This is the pin on which a suspension arm rocks under a 780 kg factory vehicle. It passes through two steel ears, 55 mm over their outer faces and 32.4 mm between their inner faces, both bored 20 H7 in line. Between the ears sits the arm's 30 mm wide boss, with a dry composite bush of 20 mm bore and a 1 mm thrust washer on each side.

The arm rocks 3° either way all day and is never greased. The worst load is 8.6 kN across the pin, when a laden wheel strikes a floor joint. The pin must not turn in the ears, because only the bush is meant to wear, and it must not work its way out. A mechanic has to be able to remove it towards one side. Each vehicle has three, so 900 a year.

A dry bush lasts only on a hard, smooth journal, so the pin is 42CrMo4, turned, induction hardened and ground to 19.96 mm. The load gives 8,600 / (20 × 30) = 14 MPa on the bush. Bending between the ears comes to about 80 MPa, so a solid pin has ample strength.

To stop it turning, a short land of 20.04 mm under the head is pressed into the first ear. The land ends 1 mm short of the ear's inner face, clear of the washer. Everything beyond it is journal size and slides through washers, bush and second ear by hand; only the last 10 mm needs a press.

The 28 × 3 mm head stops it one way. A circlip groove 19 mm in diameter, starting 0.1 mm outside the far ear, stops it the other way. With the clip off, the pin presses out head first. A 0.6 mm chamfer leads it in.

CAD program (CadQuery, mm):

```python
"""Pivot pin."""

import cadquery as cq

SEAT = (55, 74, 12)
SEAT_SLOT = 32.4
CRANK_EYE = 23
PIN_HEAD_T = 3


def half_section(profile):
    """A turned piece's half section, from (radius, z) points."""
    return cq.Workplane("XZ").polyline(profile).close()


TIGHT, FREE = {16: 0.017, 20: 0.021, CRANK_EYE: 0.021}, 0.02  # on the radius: s6 in an H7 eye, and the running fit in a bush
CLIPS = {16: (15.2, 1, 3.7, 2.2, 1.7, 3.4, 3.3), 20: (19, 1.2, 4, 2.6, 2, 4, 3.6)}  # DIN 471: groove, thickness, lug, back, hole, lug width, gap


def pin_end(d, at):
    """A journal that ends in a circlip groove at z = at, and a lead-in."""
    r, (groove, t) = d / 2 - FREE, CLIPS[d][:2]
    return [(r, at), (groove / 2, at), (groove / 2, at + t + 0.1), (r, at + t + 0.1), (r, at + t + 2), (r - 0.6, at + t + 2.6), (0, at + t + 2.6)]


def headed_pin(d, head, land, at):
    """Head under z = 0, then the land that is pressed in, then the journal."""
    return [(0, -PIN_HEAD_T), (head / 2 - 0.5, -PIN_HEAD_T), (head / 2, 0.5 - PIN_HEAD_T), (head / 2, 0), (d / 2 + TIGHT[d], 0), (d / 2 + TIGHT[d], land - 0.5), (d / 2 - FREE, land), *pin_end(d, at)]


PIVOT_PIN_PROFILE = headed_pin(20, 28, (SEAT[0] - SEAT_SLOT) / 2 - 1, SEAT[0] + 0.1)

result = half_section(PIVOT_PIN_PROFILE).revolve(360, (0, 0, 0), (0, 1, 0))
```
